We need 8,000 of these a year, two to a robot. Each ties the ends of a thin base plate to a wheel bracket, so that the tray's load reaches the wheel, and it also keeps the wheel bearing in its bore.

Datum: x = 0 at the axle, y = 0 at the bracket's outer face, z = 0 on the base plate; y points outward.

- Axle at z = 22.5. The bearing's outer ring is 28 across and flush with the bracket; a 16 mm spacer turns inside it.
- Four M4 screws pass through the bracket on a 35 circle, at 45°.
- The plate has M4 nuts at x = ±120 and ±142, y = −10.
- A cover stands at y = 3.5, except within 23 mm of the axle.

Load: up to 210 N down at each end, as a heavy bag leaves the tray. Indoors, dry.

Only 3.5 mm is free outside the bracket, so the rail is a 2 mm web standing on edge, with two feet bent inward onto the plate's nuts. Galvanised sheet needs no coating afterwards; it is laser-cut and bent once.

The web is deepest over the axle, with its top at 40.5 mm, and falls to 18 at the ends, as the bending does. At the inner screws the moment is 210 N x 119 mm = 25 N m. The web is 36 mm deep there, less two 4.5 mm holes, which gives about 90 MPa. That is under 140 MPa, a cautious figure for this steel's yield.

The 20 mm hole at the axle clears the turning spacer by 2 mm all round, yet covers the outer 4 mm of the bearing's ring, so no retaining clip is needed. The rail is the same left and right, so one pattern fits both sides.

The model, in FreeCAD:

```python
"""Side rail. Its inner face lies on y = 0 and its two feet on z = 0."""

import math
import FreeCAD as App
import Part
from FreeCAD import Vector

BOTH = (-1, 1)
CLEAR = {2: 2.4, 2.5: 2.9, 3: 3.4, 4: 4.5, 5: 5.5, 6: 6.6}  # ISO 273 medium
THICK, THIN = 3, 2  # sheet; the inside radius of a bend is one thickness


def sin(angle):
    return math.sin(math.radians(angle))


def cos(angle):
    return math.cos(math.radians(angle))


def polar(centre, r, angle):
    return centre[0] + r * cos(angle), centre[1] + r * sin(angle)


LENGTH = 474
BASE_LOW = 12
BASE_TOP = BASE_LOW + THICK
TYRE_D = 75
AXLE_Z = TYRE_D / 2
MOTOR_PCD = 35
MOTOR_HOLES = [polar((0, 0), MOTOR_PCD / 2, 45 + 90 * k) for k in range(4)]
RAIL_HALF = 150
RAIL_CROWN = 40
RAIL_HOLE = 20
RAIL_LOW, RAIL_H, RAIL_END_H = 4.5, 40.5, 18  # over the base plate
RAIL_FOOT, RAIL_HOLES = (38, 17), [(i * x, -10) for x in (120, 142) for i in BOTH]


def bent(reach, height, thickness):
    """The section of a bent sheet with its foot on z = 0 and its web on y = 0."""
    def point(y, z):
        return Vector(-LENGTH, y, z)

    centre = (-thickness, 2 * thickness)
    outer = [point(*polar(centre, 2 * thickness, a)) for a in (-90, -45, 0)]
    inner = [point(*polar(centre, thickness, a)) for a in (0, -45, -90)]
    foot = [inner[-1], point(-reach, thickness), point(-reach, 0), outer[0]]
    web = [outer[-1], point(thickness, height), point(0, height), inner[0]]
    edges = Part.makePolygon(foot).Edges + [Part.Arc(*outer).toShape()]
    edges += Part.makePolygon(web).Edges + [Part.Arc(*inner).toShape()]
    return Part.Face(Part.Wire(edges))


length, reach = RAIL_FOOT
rail = bent(reach, 2 * RAIL_H, THIN).extrude(Vector(2 * LENGTH, 0, 0))

half = [(RAIL_HALF - length, RAIL_LOW), (RAIL_HALF - length, -THIN), (RAIL_HALF, -THIN), (RAIL_HALF, RAIL_END_H), (RAIL_CROWN, RAIL_H)]
outline = half + [(-x, z) for x, z in half[::-1]]
points = [Vector(x, -2 * reach, z) for x, z in outline + outline[:1]]
web = Part.Face(Part.makePolygon(points)).extrude(Vector(0, 4 * reach, 0))
corners = [e for e in web.Edges if abs(e.CenterOfMass.y) < 0.01 and e.CenterOfMass.z > RAIL_LOW + 1]
web = web.makeFillet(5, corners)

axle_z = AXLE_Z - BASE_TOP
holes = [(0, axle_z, RAIL_HOLE / 2)]
holes += [(x, axle_z + z, CLEAR[4] / 2) for x, z in MOTOR_HOLES]
for x, z, r in holes:
    web = web.cut(Part.makeCylinder(r, 4 * reach, Vector(x, -2 * reach, z), Vector(0, 1, 0)))
rail = rail.common(web).removeSplitter()

corners = [e for e in rail.Edges if abs(e.CenterOfMass.y + reach) < 0.01 and abs(e.CenterOfMass.z - THIN / 2) < 0.01]
rail = rail.makeFillet(3, corners)
for x, y in RAIL_HOLES:
    rail = rail.cut(Part.makeCylinder(CLEAR[4] / 2, 3 * THIN, Vector(x, y, -THIN)))

result = rail
Part.show(result)
```
